Two sprung plungers work in the lid of our fibre cleaver. We need a cover over them that also backs their springs and limits their lift. Nothing should be removable from above.

Datum: the lid's top face, with x = 0, y = 0 at the middle of the cover. The lid is 46 mm wide in x; in y there is room for 30 mm. From x -20.5 to 8 the lid is hollow, with a floor 3.5 mm thick that lies 3.5 mm below the datum. Both plungers must stop against a ceiling 3.5 mm above the datum.

The springs stand at (-13.5, 0) and (13, 4), are 2.4 mm inside, and push with 3 N and 2.2 N at full lift. Their lower seats then lie 1.0 and 1.6 mm below the datum. The second plunger has a flange of 8.3 x 19.3 mm, centred at (13, 0). The springs are off centre, so the cover must fit only one way round. It is handled daily; 6,000 a year.

A light cover with pegs and a boss on its inside is a natural moulding, here in ABS. It is 45 x 25 x 5 mm with 1.5 mm walls, so the ceiling comes out at 3.5 mm and the inside clears the flange. A panel of 39 x 19 mm, sunk 0.3 mm into the top, leaves the roof 1.2 mm thick there.

Two 2 mm pegs centre the springs. They end 1 mm below the datum, where the first plunger's seat just reaches them at full lift.

The fixing is hidden: a 4.6 mm boss stands on the hollow's floor, and a 2.2 mm tapping screw enters it from under the lid through a 1.75 mm pilot hole. The springs pull on it with only 5.2 N.

Two 3.4 mm pegs enter holes in the lid's floor by 1.5 mm. They stand at (-2, -5.6) and (1.2, 5.6). By themselves they would let the cap in when turned round and shifted by 0.8 mm. The spring pegs prevent that: the one from (-13.5, 0) then lands on the second plunger's flange, whose top rests 1.6 mm above the datum, and holds the cap 2.6 mm up. The 3.4 mm pegs have 1.5 mm cores, which keep the walls even. The outside has 2° of draft and a 1 mm rounded edge.

CAD program (CadQuery, mm):

```python
"""Cap."""

import cadquery as cq

DRAFT, CORE_DRAFT = 1, 2
ROOT_R = 0.5
BLADE_X = 13
LID_T = 7
CORE_FLOOR = 3.5
PANEL_DEPTH = 0.3
PEGS = [(-2, -5.6), (1.2, 5.6)]
CAP_L, CAP_W, CAP_H, CAP_R, CAP_WALL, CAP_EDGE_R, CAP_RIM = 45, 25, 5, 3.5, 1.5, 1, 3
CAP_BOSS_D, CAP_PILOT, PEG_D, PEG_CORE, PEG_END, SPRING_PEG_D = 4.6, 1.75, 3.4, 1.5, 2, 2
POST_X = -13.5
POST_TRAVEL = 4
SPRING_Z = 2
ANVIL_SPRING_Y = 4


def pad(length, width, start, end, r, taper=0):
    """A rounded rectangle, extruded from one level to another."""
    outline = cq.Sketch().rect(length, width).vertices().fillet(r)
    return (
        cq.Workplane("XY", origin=(0, 0, start))
        .placeSketch(outline)
        .extrude(end - start, taper=taper)
    )


def rod(points, d, start, end, taper=0):
    """Circles, extruded from one level to another."""
    return (
        cq.Workplane("XY", origin=(0, 0, start))
        .pushPoints(points)
        .circle(d / 2)
        .extrude(end - start, taper=taper)
    )


inside = CAP_H - CAP_WALL
cap = pad(CAP_L, CAP_W, 0, CAP_H, CAP_R, CORE_DRAFT).faces(">Z").edges().fillet(CAP_EDGE_R)
cavity = (
    pad(CAP_L - 2 * CAP_WALL, CAP_W - 2 * CAP_WALL, 0, inside, CAP_R - CAP_WALL, CORE_DRAFT)
    .faces(">Z")
    .edges()
    .fillet(ROOT_R)
)
panel = pad(CAP_L - 2 * CAP_RIM, CAP_W - 2 * CAP_RIM, CAP_H - PANEL_DEPTH, CAP_H, 2)
cap = cap.cut(cavity).cut(panel)

# screw boss, locating pegs and spring pegs
cap = (
    cap.union(rod([(0, 0)], CAP_BOSS_D, inside, CORE_FLOOR - LID_T, DRAFT))
    .union(rod(PEGS, PEG_D, PEG_END - LID_T, inside, -DRAFT / 2))
    .cut(rod(PEGS, PEG_CORE, PEG_END - LID_T, inside, DRAFT / 2))
    .cut(rod([(0, 0)], CAP_PILOT, CORE_FLOOR - LID_T, inside - 1, DRAFT / 2))
    .union(
        rod(
            [(POST_X, 0), (BLADE_X, ANVIL_SPRING_Y)],
            SPRING_PEG_D,
            inside,
            SPRING_Z + POST_TRAVEL - LID_T,
            DRAFT,
        )
    )
)

result = cap
```
